Hold a small proximity sensor beside a turning hub, so that we can count turns.

The hub is 29 mm across on a level shaft, whose axis runs 45 mm above the flat base that your piece stands on. Let the datum be the base point right under the shaft, in line with the hub's steel mark. The sensor is a plain cylinder, 6.5 × 25 mm. It lies level, points square at the shaft's axis, and has to end 1 mm from the hub, give or take a little; its range is 2 mm.

The base offers one M3 screw hole, 12 mm along the shaft from the datum and 30 mm out to the sensor's side. You may use 36 mm along the shaft on the screw's side, 25 on the other, and up to 47 mm outward. Keep clear of another M3 screw's head in that room, 5.5 mm across and 3 high: it stands 16 mm along from the datum, on the side away from your screw, and 30 mm out. Expect dust, vibration and a cable that may tug with 10 N. Two are needed each year.

The 1 mm gap matters more than strength here, so the sensor must be adjustable when it is fitted. Its hole is 6.7 mm, a sliding fit, 45 mm up: push the sensor in to the right gap, then glue it.

The post is an L. A column 14 mm wide, 18 deep and 58 tall holds the sensor, and a 5 mm foot runs out to one side under the M3 screw, with a 3.4 mm hole. The column's near face stays 21 mm from the shaft's axis, well clear of the hub's 14.5 mm radius. A 10 N tug at the sensor's height makes only 0.45 N m, which the thick column hardly notices.

It is printed in PETG on its side. The sensor's hole then stands upright and comes out round, and the layers run unbroken from column to foot.

The model, in build123d:

```python
"""Sensor post. The brief's datum lies at (40, 0, 0): x runs along the shaft toward the screw's side, -y out to the sensor's side, z up.
SHAFT_H is counted from the underside of the base, which is ARCH_BASE_T thick; the post stands on its top, at z = 0."""

import math
from build123d import *

Z = Vector(0, 0, 1)
CLEAR = {3: 3.4, 4: 4.5, 5: 5.5, 6: 6.6, 12: 12.5}  # clearance holes by thread
SHAFT_H = 52
SENSOR_SCREW = (52, -30)
ARCH_BASE_T = 7
SENSOR_X = 40
SENSOR_D = 6.5


def boss(start, way, d, length, mode=Mode.ADD):
    with Locations(Plane(start, z_dir=way)):
        Cylinder(d / 2, length, align=(Align.CENTER, Align.CENTER, Align.MIN), mode=mode)


def bore(start, way, d, length):
    boss(start, way, d, length, Mode.SUBTRACT)


def holes(spots, d):
    with Locations(*spots):
        Circle(d / 2, mode=Mode.SUBTRACT)


def outline(corners, r=0):
    """A face through corners (x, y) or (x, y, radius); r rounds those that give no radius."""
    points, runs, edges = [Vector(c[0], c[1]) for c in corners], [], []
    for k, p in enumerate(points):
        radius = corners[k][2] if len(corners[k]) > 2 else r
        a, b = (points[k - 1] - p).normalized(), (points[(k + 1) % len(points)] - p).normalized()
        half = math.radians(a.get_angle(b)) / 2
        runs.append((p + a * radius / math.tan(half), p + (a + b).normalized() * radius * (1 / math.sin(half) - 1), p + b * radius / math.tan(half)))
    for before, run in zip(runs[-1:] + runs, runs):
        if (run[0] - before[2]).length > 1e-6:
            edges.append(Edge.make_line(before[2], run[0]))
        if (run[2] - run[0]).length > 1e-6:
            edges.append(Edge.make_three_point_arc(*run))
    face = Face(Wire(edges))
    return face if face.normal_at().Z > 0 else -face


x, y = SENSOR_SCREW
with BuildPart() as post:
    with BuildSketch(Plane.XZ.offset(-y)):
        add(outline([(SENSOR_X - 7, 0), (x + 12, 0), (x + 12, 5), (SENSOR_X + 7, 5), (SENSOR_X + 7, 58, 5), (SENSOR_X - 7, 58, 5)]))
        holes([(SENSOR_X, SHAFT_H - ARCH_BASE_T)], SENSOR_D + 0.2)
    extrude(amount=9, both=True)
    bore((x, y, 0), Z, CLEAR[3], 5)

result = post.part
```
